- Closes the cable entry of a washed-down drum motor: it squeezes a rubber ring round the cable, against water and pull.
- Cable 7.6 mm across.
- It screws onto a fixed nipple with an M11 × 1 thread. Measured back from the nipple's outer end, the thread runs from 1.5 to 4.5 mm, and an 18 mm collar begins at 6.5 mm. Ahead of the thread the nipple is 9.7 mm across for the first 0.85 mm, then widens to 11 mm at 1.5 mm.
- On the nipple's end lie the rubber ring, 10 mm outside and 4 mm long when free, and then a washer 9.8 × 0.5 mm. The ring must be pressed to 3 mm.
- It must allow some retightening as the rubber settles.
- It may reach 11 mm beyond the nipple's end.
- Tightened with an ordinary spanner; 4,000 a year.

Tightened, the floor of the nut must lie 3.5 mm beyond the nipple's end: 3 mm of rubber and 0.5 mm of washer. I put it 9 mm deep in a nut 10 mm long. The rim then stands 1 mm off the collar, and that is the travel for retightening. The nut ends 4.5 mm beyond the nipple.

Inside, 5.5 mm of M11 × 1 covers the nipple's whole thread. A plain 10 mm bore follows and confines the rubber, so it can only press inward on the cable. The 8 mm hole in the floor lets the cable through but holds the washer.

Outside is a 15 mm hexagon, which leaves 2 mm of wall over the thread. The end tapers to a rounded nose, so water runs off.

Brass turns and threads cleanly, and 5 µm of nickel protects it from the cleaners. The nut is turned, drilled and tapped, and its hexagon is milled.

CAD program (CadQuery, mm):

```python
"""Gland nut. z = 0 is its rim, next to the collar, and z runs outward to the nose.

NUT_Z and NIPPLE_OUT are counted from the collar's far face, 9 mm back from the nipple's outer end.
"""

import cadquery as cq

GLAND_BORE = 8
NUT_Z, NUT_L, NUT_FLATS, NUT_D, DOME_H, DOME_D = 3.5, 10, 15, 17, 2.5, 11
GLAND_THREAD = 11
GLAND_CORE = 10
NIPPLE_OUT = 9
NUT_THREAD_L = 5.5
PACKING_ROOM = 3
WASHER_T = 0.5


def section(points):
    """Half section of a round piece from (diameter, z)."""
    return cq.Workplane("XZ").polyline([(d / 2, z) for d, z in points]).close()


NUT_OUTSIDE = [(NUT_FLATS, 0), (NUT_D, 0.6), (NUT_D, NUT_L - DOME_H - 0.6), (NUT_FLATS - 0.2, NUT_L - DOME_H), (DOME_D, NUT_L)]
NUT_SEAT = NIPPLE_OUT + PACKING_ROOM + WASHER_T - NUT_Z

nut = (
    section([*NUT_OUTSIDE, (GLAND_BORE, NUT_L), (GLAND_BORE, NUT_SEAT), (GLAND_CORE, NUT_SEAT),
             (GLAND_CORE, NUT_THREAD_L), (GLAND_THREAD, NUT_THREAD_L), (GLAND_THREAD, 0)])
    .revolve(360, (0, 0, 0), (0, 1, 0))
    .faces(">Z").edges(cq.selectors.RadiusNthSelector(1)).fillet(1)
)
hexagon = (
    cq.Workplane("XY")
    .polygon(6, NUT_FLATS, circumscribed=True)
    .extrude(NUT_L)
    .rotate((0, 0, 0), (0, 0, 1), 30)
)

result = nut.intersect(hexagon)
```
